This wheel joins a pool cleaner's toothed track to a foam roller. Depths are measured along the roller's axis from the machine's middle.

- It turns on a fixed 8 mm stainless axle at 80 rpm. A fixed face at depth 200 limits it outward.
- Inward it turns together with two parts that have hexagon sockets, 16.15 mm across flats at depth 175 and narrowing inward by 0.5° a side: the roller's bush (144.5 to 156.5) and a gear or keeper (156.5 to 174.6).
- A foam ring, 82 mm outside, 45.5 mm bore and 8 mm thick, sits at 175 to 183 and must turn with it.
- Track: 18 mm wide at 184 to 202, with a pitch radius of 30.5 mm and a 3 mm band. Its teeth are 3 mm high, 5.2 mm thick at the band and 3.2 mm at the tip, at 14.7 mm pitch, on the inner 9 mm only. It must not run off outward.
- Torque: 2.25 N m rated.
- It runs in sandy water, without grease.
- 80,000 a year.

Acetal runs on a steel axle with only water between them, so wheel, bearing and drive shaft can be one moulding.

The track's pitch gives 2π × 30.5 / 14.7 = 13 grooves. They are cut into a drum of 29 mm radius, which its draft narrows to 28.8 mm at their mouth. That leaves them 3.2 mm deep, 0.2 mm deeper than the teeth, and about 1 mm wider, so that sand has somewhere to go. A flange 72 mm across stops the track from running off outward.

The foam ring is stretched from 45.5 mm over a 49 mm seat, where 13 small ribs bite into it and make it turn.

A hexagon stem, about 30 mm long, reaches through the gear or keeper into the bush. It tapers by 0.5° a side for the mould and for easy fitting.

Solid, the drum would sink and warp. It is hollowed from outside, and each tooth between the grooves is cored. The hub ends at 199.7, with 0.3 mm of play to the fixed face.

The part in CadQuery (millimetres):

```python
"""End wheel."""

import math
import cadquery as cq

WALL = 2.5
DRAFT = 1.0
CORE_DRAFT = 0.6  # grooves, and the cores in the teeth
CORNER_R = 1.2
SEAT_R = 0.5  # inside corners in which another piece sits
PLAY = 0.3  # running clearance between mouldings
RING_IN, RING_OUT = 175, 183
TEETH_OUT = 193
TRACK_OUT = 202
FLANGE_OUT = 204.5
FLANGE_D = 72
AXLE_D = 8
AXLE_SEAT = 200
BAND = 3
TOOTH = 3
TRACK_R, WHEEL_GROOVES = 30.5, 13  # pitch radius on the end wheels
HUB_HEX = 16
RING_SEAT = 49
TUBE_OUT = 154.5


def tan(degrees):
    return math.tan(math.radians(degrees))


def outline(*corners):
    """A closed sketch through corners (x, y, radius)."""
    points = [c[:2] for c in corners]
    sketch = cq.Sketch().polygon(points + points[:1])
    for x, y, r in (c for c in corners if len(c) > 2):
        sketch = sketch.reset().vertices(cq.NearestToPointSelector((x, y, 0))).fillet(r)
    return sketch.reset()


def turned(*profile):
    """A profile (radius, z, corner radius) turned about z."""
    return cq.Workplane("XZ").placeSketch(outline(*profile)).revolve(360, (0, 0, 0), (0, 1, 0))


def level(z):
    return cq.Workplane("XY", origin=(0, 0, z))


drum_r, seat_r, web = TRACK_R - BAND / 2, RING_SEAT / 2, RING_IN - 0.3


def groove_outline(z, inset=0.0):
    """The groove's closed line at z, its floor and flanks moved inward by inset."""
    floor, mouth = drum_r - TOOTH - 0.4, drum_r + 1
    slope = (3.5 - 2.1) / (mouth - floor)
    narrower = inset * math.hypot(1, slope)
    x = floor + inset
    y_floor, y_mouth = 2.1 + inset * slope - narrower, 3.5 - narrower
    wire = cq.Wire.makePolygon(
        [cq.Vector(mouth, -y_mouth, z), cq.Vector(mouth, y_mouth, z), cq.Vector(x, y_floor, z), cq.Vector(x, -y_floor, z)],
        close=True,
    )
    return wire.fillet2D(0.6 - inset, [v for v in wire.Vertices() if v.X < drum_r - 1])


wheel = turned(
    (0, web), (seat_r - 0.1, web), (seat_r, RING_OUT), (drum_r - 0.2, RING_OUT),
    (drum_r, TRACK_OUT + 0.4, SEAT_R), (FLANGE_D / 2, TRACK_OUT + 0.7), (FLANGE_D / 2, FLANGE_OUT, 0.8),
    (drum_r - 2.3, FLANGE_OUT), (drum_r - 2.5, TEETH_OUT + 3, CORNER_R), (22.6, TEETH_OUT + 3),
    (22.2, web + WALL, CORNER_R), (7.2, web + WALL, CORNER_R),
    (6.8, AXLE_SEAT - PLAY), (0, AXLE_SEAT - PLAY),
)

hub_hexagon = level(RING_IN).polygon(6, 2 * HUB_HEX / math.sqrt(3)).extrude(TUBE_OUT - 10 - RING_IN, taper=0.5)
wheel = wheel.union(hub_hexagon)

z0, z1 = RING_OUT - 0.01, TEETH_OUT + 0.6
groove = cq.Workplane(
    obj=cq.Solid.makeLoft([groove_outline(z0), groove_outline(z1, (z1 - z0) * tan(CORE_DRAFT))], True)
)
for k in range(WHEEL_GROOVES):
    wheel = wheel.cut(groove.rotate((0, 0, 0), (0, 0, 1), 360 * k / WHEEL_GROOVES))

# ribs bite into the foam ring
ribs = (
    level(RING_OUT)
    .polarArray(24, 180 / WHEEL_GROOVES, 360, WHEEL_GROOVES)
    .rect(3.4, 1.8)
    .extrude(web + 1 - RING_OUT, taper=DRAFT)
)
wheel = wheel.union(ribs)

# the teeth are cored
cores = (
    level(TEETH_OUT + 4)
    .polarArray(24, 180 / WHEEL_GROOVES, 360, WHEEL_GROOVES)
    .circle(4.6 / 2)
    .extrude(RING_OUT + WALL - (TEETH_OUT + 4), taper=CORE_DRAFT)
)
wheel = wheel.cut(cores)

bore = level(AXLE_SEAT).circle((AXLE_D + PLAY) / 2).extrude(TUBE_OUT - 11 - AXLE_SEAT, taper=-0.55)
wheel = wheel.cut(bore)

result = wheel
```
